A tower at the rear of a wafer pre-aligner encloses its edge sensor. This part is the front, the left side and the start of the right side. Our brake can't fold a U with two sides 155 mm deep, so the rest of the right wall is a separate piece, at x 64.8 to 66.

Positions are x/y in mm from the middle of the top plate's upper face, y rearward. The plate has M3 threads at -73/26, -73/88, -73/150 and 73/26. The lid is 1.2 thick, 129.2 wide, starts at y 6.4 and ends flush at 129 up; its M3 screws are at ±49/13 and -58/103.5. The back panel ends at y 160 and has nuts inside the left wall at y 131 and 152, 50 up.

The sensor's liner spans x ±62.8 from y 8.2. The tower must never touch it. Wafers up to 200 mm across, wider than the tower, enter it from the front between 33.5 and 54 up; their rims reach back to y 47.5.

300 a year.

A hand on the tower must not reach the sensor, so the shell only surrounds it. With inner faces at x ±64.8 and y 6.2 it keeps 2 mm from the liner.

It is 1.2 mm DC01, laser-cut and bent. The throat for the wafer is cut through front and sides from 33.5 to 54 mm up, back to y 49. I end the right side there too. That arm is then 44 mm deep instead of 155, which the brake can fold, and the seam is 129 - 20.5 = 108.5 mm long up the right wall, and 80.5 - 66 = 14.5 mm across its foot. It is TIG-welded before nickel-plating. Until then only the left wall joins the parts above and below the throat, so they must be held in line for welding.

The feet turn outward, so that the tower can be lowered over the sensor and screwed down from outside. Three tabs at the top lie 1.2 mm below the edge, which makes the lid flush. Their 4.2 mm holes take M3 clinch nuts.

The part in CadQuery (millimetres):

```python
"""Tower shell."""

import cadquery as cq

UP = (0, 0, 1)
DOWN = (0, 0, -1)
REAR = (0, 1, 0)
SIDES = (1, -1)

CLEAR = {2: 2.4, 2.5: 2.9, 3: 3.4, 4: 4.5, 5: 5.5, 6: 6.6}
CLINCH = {3: (4.2, 6.3, 1.5), 4: (5.4, 7.9, 2)}  # shank, body, height
BASE_L = 320
HALF_L = BASE_L / 2
TOP_Z = 165
SKIN = 1.2
RELIEF = 2
TAB_W = 10
TAB_REACH = 13
TOWER_W, TOWER_Y, TOWER_TOP = 132, 5, 294
TOWER_H = TOWER_TOP - TOP_Z
THROAT_Z = (198.5, 219)
THROAT_Y = 49
FOOT_EDGE = 80.5
FOOT_Y = (14, 158)
FOOT_TOE = 5
TOWER_FEET = [(s * 73, y) for s in SIDES for y in (26, 88, 150)]
LID_FRONT_SCREW, LID_SIDE_SCREW = (49, 13), (58, 103.5)
LID_SCREWS = [(s * x, y) for s in SIDES for x, y in (LID_FRONT_SCREW, LID_SIDE_SCREW)]
BACK_LUG_Z, BACK_LUG_Y = 215, (131, 152)
SIDE_SEAM = THROAT_Y  # the whole U is too deep for the brake: the right wall is butt-welded on here and dressed flush


def block(x, y, z):
    size = (x[1] - x[0], y[1] - y[0], z[1] - z[0])
    return cq.Workplane("XY").box(*size, centered=False).translate((x[0], y[0], z[0]))


def tab(body, at, toward_edge, along, width=TAB_W, reach=TAB_REACH, t=SKIN):
    """A tab bent square from the edge of a cover's wall, between two reliefs. at: where the middles of wall and tab cross."""
    normal = cq.Vector(*along).cross(cq.Vector(*toward_edge))
    plane = cq.Plane(origin=at, xDir=along, normal=normal)
    root = 2 * t  # the reliefs reach half a thickness past the bend
    relief = cq.Workplane(plane).rect(t, 2 * root).extrude(width / 2 + RELIEF, both=True)
    bent = (
        cq.Workplane(plane)
        .moveTo(-t / 2, -root)
        .lineTo(-t / 2, -1.5 * t)
        .tangentArcPoint((1.5 * t, t / 2), relative=False)
        .lineTo(reach, t / 2)
        .lineTo(reach, -t / 2)
        .lineTo(1.5 * t, -t / 2)
        .tangentArcPoint((t / 2, -1.5 * t), relative=False)
        .lineTo(t / 2, -root)
        .close()
        .extrude(width / 2, both=True)
    )
    return body.cut(relief).union(bent)


def tower_walls():
    """Front and side walls with their foot flanges. Origin in the middle of the top plate's face."""
    half_w = TOWER_W / 2
    x, y, lid_tab = (TOWER_W - SKIN) / 2, TOWER_Y + SKIN / 2, TOWER_H - 1.5 * SKIN

    # every bend has an inside radius of SKIN
    inside = (
        block((-half_w + SKIN, half_w - SKIN), (TOWER_Y + SKIN, HALF_L + 10), (-1, TOWER_H + 1))
        .edges("|Z and <Y")
        .fillet(SKIN)
    )
    walls = (
        block((-half_w, half_w), (TOWER_Y, HALF_L), (0, TOWER_H))
        .edges("|Z and <Y")
        .fillet(2 * SKIN)
        .cut(inside)
        .cut(block((-half_w, half_w), (TOWER_Y, THROAT_Y), [z - TOP_Z for z in THROAT_Z]))
    )

    for s in SIDES:
        walls = tab(walls, (s * x, sum(FOOT_Y) / 2, SKIN / 2), DOWN, (s, 0, 0), FOOT_Y[1] - FOOT_Y[0], FOOT_EDGE - x)
        walls = tab(walls, (s * LID_FRONT_SCREW[0], y, lid_tab), UP, REAR)
        walls = tab(walls, (s * x, LID_SIDE_SCREW[1], lid_tab), UP, (-s, 0, 0))
    walls = walls.edges("|Z").edges("<X or >X").chamfer(FOOT_TOE)

    foot_holes = cq.Workplane("XY").pushPoints(TOWER_FEET).circle(CLEAR[3] / 2).extrude(SKIN)
    lid_holes = (
        cq.Workplane("XY")
        .workplane(offset=TOWER_H - SKIN)
        .pushPoints(LID_SCREWS)
        .circle(CLINCH[3][0] / 2)
        .extrude(-SKIN)
    )
    lug_holes = (
        cq.Workplane("YZ")
        .pushPoints([(v, BACK_LUG_Z - TOP_Z) for v in BACK_LUG_Y])
        .circle(CLEAR[3] / 2)
        .extrude(half_w, both=True)
    )
    return walls.cut(foot_holes).cut(lid_holes).cut(lug_holes)


result = tower_walls().cut(block((0, FOOT_EDGE), (SIDE_SEAM, HALF_L), (0, TOWER_H)))
```
